We need 20,000 forks a year for the front casters of a robotic mower. Each carries a wheel 100 mm in diameter, 36 mm wide over its spacers, on a 7.95 mm axle that lies 50 mm above the ground and 30 mm behind the swivel axis. Above, the fork is clamped against the 12 mm collar of a spindle with an M6 stud, whose face is 108 mm above the ground; the bearing housing starts less than 1 mm higher, so nothing may rise past that face. Dropping off a kerb puts 135 N on one wheel, with half as much sideways at the tread. The fork turns freely all round, within 90 mm of the swivel axis, in wet grass and grit.

Sideways load governs: 68 N at the ground bends the top plate with 68 × 105 = 7,100 N mm, and half of the 135 N on each leg adds 68 × 13.5 = 920 N mm at the collar's edge. Even if one side of the collar took all of this, a plate 40 mm wide and 2.5 mm thick would see about 190 MPa across its width. The 30 mm trail adds about 75 MPa lengthways. S355 yields at 355 MPa, but the stress peaks close to the collar, so a kerb test has to confirm the margin. Steel this thin also fits under the bearing housing, where a plastic fork would need more height.

One strip, bent twice into a U, makes the whole part, and the volume pays for a progressive die. Zinc plating follows, so the cut edges are covered as well.

The legs stand 36.4 mm apart, 0.4 mm more than wheel and spacers. They taper from the full top down to a rounded 22 mm eye round the axle. The top plate leaves over 5 mm above the wheel. With the axle 30 mm back, the stud's nut also clears the wheel. The holes are 6.2 mm for the stud and 8.1 mm for the axle.

CAD program (CadQuery, mm):

```python
"""Caster fork."""

import cadquery as cq

TRAIL = 30
CASTER_R = 50
FORK_T = 2.5
FORK_BEND = 2.5
FORK_INSIDE = 36.4
FORK_TOP = 108
FORK_SIDE = [(-14, FORK_TOP), (-14, FORK_TOP - 16), (TRAIL - 11, CASTER_R - 11), (TRAIL + 11, CASTER_R - 11), (TRAIL + 11, CASTER_R + 11), (26, FORK_TOP - 16), (26, FORK_TOP)]
FORK_ROUND = 8

half, top_z = FORK_INSIDE / 2, FORK_TOP

inside = (
    cq.Workplane("XY")
    .box(FORK_INSIDE, 120, top_z - FORK_T, centered=(True, True, False))
    .edges("|Y and >Z")
    .fillet(FORK_BEND)
)
axle_hole = cq.Workplane("YZ").center(TRAIL, CASTER_R).circle(4.05).extrude(30, both=True)
stem_hole = cq.Workplane("XY", origin=(0, 0, top_z - 5)).circle(6.2 / 2).extrude(6)

fork = (
    cq.Workplane("YZ")
    .polyline(FORK_SIDE)
    .close()
    .extrude(half + FORK_T, both=True)
    .edges("|X and (not >Z)")
    .fillet(FORK_ROUND)
    .edges("|Y and >Z")
    .fillet(FORK_BEND + FORK_T)
    .cut(inside)
    .cut(axle_hole)
    .cut(stem_hole)
)

result = fork
```
